- Backbone of a clamshell head that magnetizes a 44 mm rope. Datum: the rope's axis; x along it, y sideways, z up.
- Two jaws hang from 6 mm hinge pins at y ±20, z 44. Their leaves are 111.4 mm long and rise to z 50.8; rubber buffers meet the spine at z 52.5.
- A bracket lies on top at z 70, held by two M6 screws at x ±61, y 17.
- The rope's pull shuts the jaws with up to 4.9 N m each. An M10 × 30 wing screw from above must open them: it presses two 5 mm ball-ended fingers near the middle, and its boss must come to rest at z 69.
- The head may be 140 mm long, and the spine must stay above z 36, where the jaws' liners end.
- It must not carry magnetic flux. Rain and wash water reach it.
- 120 a year.

Steel would short-circuit the magnets, so the spine is 6061-T6, milled from both sides and painted. It is 140 × 60 mm and runs from z 37 to z 70.

Below z 52.5 two bays are cut for the jaws' leaves. They leave a lug 14 mm long at each end for the hinge pins, in 6.2 mm holes, and a keel 10 mm wide between them. The bays are 112 mm long, so a leaf has 0.3 mm of play at each end. Beside the keel the leaf's square corners stand at y ±7, where a corner radius of 3.3 mm, for a 6 mm cutter, would leave them only 0.03 mm, which the paint alone fills. So these four corners have a 2 mm radius (KEEL_R), which gives the full 0.3 mm. A 4 mm cutter finishes them, 15.5 mm deep. The bracket's M6 threads go down into the solid lugs.

The wing screw needs a long thread, so the middle 24 mm stays solid and gives it 16.5 mm. Its top is recessed to z 69, where the boss stops. Underneath, a notch 16 mm wide through the keel lets the fingers meet the screw. To each side of the middle a well saves weight, down to z 55. The wells would hold water, so four 4 mm holes drain them through the keel.

The model, in CadQuery:

```python
"""Magnet spine."""

import math
import cadquery as cq

HEAD_L = 140
LUG_L = 14
HINGE = (20, 44)
HINGE_HOLE = 6.2
JACK_D = 10
JACK_L = 30
FINGER_D = 5
FINGER_DROP = 7.5
JACK_LAND = 24
JACK_NOTCH = 16
SPINE_W, SPINE_LOW, SPINE_TOP, LUG_LOW, KEEL_W, KEEL_R = 60, 52.5, 70, 37, 10, 2  # the bays' corners clear the leaves' square ones, 2 mm from the keel
DRAIN_D = 4
ROOM_L = 94
ROOM_W = 31
ROOM_R = 4
ROOM_FLOOR = 55
HEAD_SCREW_X = 61
HEAD_SCREW_Y = 17
HEAD_SCREW_D, HEAD_SCREW_PITCH, HEAD_SCREW_THREAD = 6, 1, 13
JACK_SEAT = HINGE[1] - FINGER_DROP + FINGER_D / 2 + JACK_L  # its boss comes down here as the jaws reach their stops
POINT = 0.5 / math.tan(math.radians(59))  # a drill's point, in diameters


def rounded_blocks(length, width, radius, low, high, centers=((0, 0),)):
    """Upright blocks with rounded corners, from low to high."""
    return (
        cq.Workplane("XY", origin=(0, 0, low))
        .pushPoints(centers)
        .rect(length, width)
        .extrude(high - low)
        .edges("|Z")
        .fillet(radius)
    )


def head_screw_hole():
    """A blind one is drilled three pitches past its thread."""
    drill_d = HEAD_SCREW_D - HEAD_SCREW_PITCH
    depth = HEAD_SCREW_THREAD + 3 * HEAD_SCREW_PITCH
    return (
        cq.Workplane("XZ", origin=(0, HEAD_SCREW_Y, SPINE_TOP))
        .polyline([
            (0, 0),
            (HEAD_SCREW_D / 2, 0),
            (HEAD_SCREW_D / 2, -HEAD_SCREW_THREAD),
            (drill_d / 2, -HEAD_SCREW_THREAD),
            (drill_d / 2, -depth),
            (0, -depth - POINT * drill_d),
        ])
        .close()
        .revolve(360, (0, 0, 0), (0, 1, 0))
    )


spine = rounded_blocks(HEAD_L, SPINE_W, 2, LUG_LOW, SPINE_TOP)

# The rooms of the jaws' leaves, between the lugs and beside the keel.
bay_w = SPINE_W - KEEL_W / 2
bay_y = (SPINE_W + KEEL_W / 2) / 2
spine = spine.cut(
    rounded_blocks(HEAD_L - 2 * LUG_L, bay_w, KEEL_R, LUG_LOW, SPINE_LOW, [(0, -bay_y), (0, bay_y)])
)

for x in (-HEAD_SCREW_X, HEAD_SCREW_X):
    spine = spine.cut(head_screw_hole().translate((x, 0, 0)))

hinge_holes = (
    cq.Workplane("YZ")
    .pushPoints([(side * HINGE[0], HINGE[1]) for side in (-1, 1)])
    .circle(HINGE_HOLE / 2)
    .extrude(HEAD_L / 2, both=True)
)
room = rounded_blocks(ROOM_L, ROOM_W, ROOM_R, JACK_SEAT, SPINE_TOP)
wells = rounded_blocks(
    (ROOM_L - JACK_LAND) / 2, ROOM_W, ROOM_R, ROOM_FLOOR, SPINE_TOP,
    [(end * (ROOM_L + JACK_LAND) / 4, 0) for end in (-1, 1)],
)  # empty
finger_notch = (
    cq.Workplane("XY", origin=(0, 0, LUG_LOW))
    .slot2D(SPINE_W / 2, JACK_NOTCH, 90)
    .extrude(SPINE_LOW - LUG_LOW)
)
drain_holes = (
    cq.Workplane("XY", origin=(0, 0, LUG_LOW))
    .pushPoints([(end * x, 0) for end in (-1, 1) for x in (JACK_LAND / 2 + ROOM_R, ROOM_L / 2 - ROOM_R)])
    .circle(DRAIN_D / 2)
    .extrude(ROOM_FLOOR - LUG_LOW)
)
jack_hole = (
    cq.Workplane("XY", origin=(0, 0, SPINE_LOW))
    .circle(JACK_D / 2)
    .extrude(JACK_SEAT - SPINE_LOW)
)

result = (
    spine.cut(hinge_holes)
    .cut(room)
    .cut(wells)
    .cut(finger_notch)
    .cut(drain_holes)
    .cut(jack_hole)
)
```
